Under each long side of a transport robot's load deck runs a beam that rests on three cross members, at y -315, -35 and 240 from the drive axle, and carries the deck's plate 40 mm above them. The opening in frame and shell through which it comes down runs from y -322 to 268. Half of the 120 kg payload can stand on one beam. The deck has to lift off by hand, so it is held only by M6 set screws, 25 mm long, that come in level from frame lugs at y -311 and 240, 20 mm above the cross members and 1 mm outside the beam; deck and frame are separate weldments, and 400 beams are needed a year.

The 40 mm between cross members and plate is the beam's height, so a standard 40 x 20 x 3 mm tube in S235, sawn to 582 mm, fits and is welded under the plate.

If 590 N stands midway between two supports 280 mm apart, it bends the tube with 41 N m, about 15 MPa. The 3 mm wall is there for the set screws.

These pass through 9 mm holes in the outer wall and press on the inner wall from within. The deck can then neither lift nor slide, yet comes free once the screws are backed out by 17 mm. The holes are 3 mm larger than the screws, which takes up the scatter between two welded assemblies. Tightening is limited to 1.5 N m, so the wall isn't pushed out.

The holes lie at mid-height, 22 mm from the front end and 9 mm from the rear, so the same beam turned over fits the other side.

The part in build123d (millimetres):

```python
"""Deck bearer. The deck screws pass through its outer wall and press on its inner one, tightened to 1.5 N m. Turned over, it serves on either side.

It is drawn along z, with its front end at z = 0 and its rear end at z = 582; its outer wall faces +x.
"""

from build123d import *

BEARER_W = 20
BEARER_H = 40
BEARER_WALL = 3
BEARER_R = 4.5
BEARER_Y = (-320, 262)
CROSS_YS = (-315, -35, 240)
LUG_YS = (CROSS_YS[0] + 4, CROSS_YS[2])
BEARER_HOLE = 9  # takes up the scatter between the welded deck and the welded frame
DOWN = (Align.CENTER, Align.CENTER, Align.MAX)
CUT = Mode.SUBTRACT


def bores(plane, spots, d, depth):
    """Holes that go into the plane, against its normal."""
    with Locations(*[plane.location * Pos(*spot) for spot in spots]):
        Cylinder(d / 2, depth, align=DOWN, mode=CUT)


def box_tube(width, height, wall, radius, length):
    """A sawn length of hollow section, along z."""
    with BuildPart() as tube:
        with BuildSketch():
            RectangleRounded(width, height, radius)
            RectangleRounded(width - 2 * wall, height - 2 * wall, radius - wall, mode=CUT)
        extrude(amount=length)
    return tube.part


with BuildPart() as bearer:
    add(box_tube(BEARER_W, BEARER_H, BEARER_WALL, BEARER_R, BEARER_Y[1] - BEARER_Y[0]))
    bores(Plane.YZ.offset(BEARER_W / 2), [(0, BEARER_Y[1] - y) for y in LUG_YS], BEARER_HOLE, BEARER_WALL)

result = bearer.part
```
